A robot's harness rises through the middle of its base joint, inside a fast hollow gear shaft and a room full of grease. This part keeps cables, shaft and grease apart. Heights count downward from the top face of the turning carousel.

- Carousel: bore 100 mm, 20 deep, then a 92 mm hole down to 32. The part is fixed here and closes the joint against grease.
- Gear shaft: bore 100 mm, from 36 to 226, turning at up to 620 rpm. No contact.
- Lip seal 90 × 110 × 12, fixed in the base, from 230 to 242. It must run on this part, which turns ±185 degrees at up to 100 degrees a second.
- A rubber cable grommet presses into the top and needs an 80 mm bore, 12 deep.
- Nothing may hang below 265.
- 120 a year.

The seal wants a 90 mm track and the grommet an 80 mm bore. Carried straight through, those two sizes give a plain tube with a 5 mm wall, and 5 mm of air to the spinning shaft.

I turn it from C45 and grind the outside. The seal's track is hardened, because the lip would wear a groove in soft steel.

The top has a head 99.94 mm across and 20 long. In the 100 mm seat that leaves 0.06 mm for retaining compound, which holds the tube and also seals the grease in, so it needs no screws or O-ring. The head's underside lands on the step to the 92 mm hole and sets the height.

The tube is 250 mm long, 8 past the seal. All edges but one have 0.5 mm chamfers, inside to spare the cables. Outside, such a chamfer at the lower end would be too small for the seal: it would leave the end 89 mm across, while the free lip is narrower still and faces the tube as it comes down, so the lip could fold or be cut and let grease out onto the cables. That edge is therefore a smooth taper, 20 degrees to the axis and down to 85.5 mm across; it is 6.2 mm long and so stays clear of the seal.

The model, in FreeCAD:

```python
"""Axis 1 cable tube."""

import FreeCAD as App
import Part
from FreeCAD import Vector

LEAD_IN = 1
GLUE_GAP = 0.06


class CableTube:
    """Keeps the cables off a reducer's running input. Its head is glued into a seat, which also shuts the grease in."""

    def __init__(self, outside, bore, length, head, taper):
        self.outside = outside
        self.bore = bore
        self.length = length
        self.head = head  # across, long
        self.taper = taper  # of the thin end, 20 degrees to the axis, to open the seal's lip: across, long


TUBE_1 = CableTube(90, 80, 250, (100, 20), (85.5, 6.2))


def spin(corners):
    """Revolves a section (radius, height) about the z axis."""
    points = [Vector(r, 0, z) for r, z in corners]
    face = Part.Face(Part.makePolygon(points + points[:1]))
    return face.revolve(Vector(0, 0, 0), Vector(0, 0, 1), 360)


def tube_section(tube):
    """From the thin end, along the outside and back through the bore; the head's end is z = 0."""
    r, hole, head, end, edge = tube.outside / 2, tube.bore / 2, (tube.head[0] - GLUE_GAP) / 2, -tube.length, LEAD_IN / 2
    return [(tube.taper[0] / 2, end), (r, end + tube.taper[1]), (r, -tube.head[1]), (head - edge, -tube.head[1]), (head, edge - tube.head[1]), (head, -edge), (head - edge, 0),
            (hole + edge, 0), (hole, -edge), (hole, end + edge), (hole + edge, end)]


def make_axis_1_cable_tube():
    return spin(tube_section(TUBE_1))


result = make_axis_1_cable_tube()
Part.show(result)
```
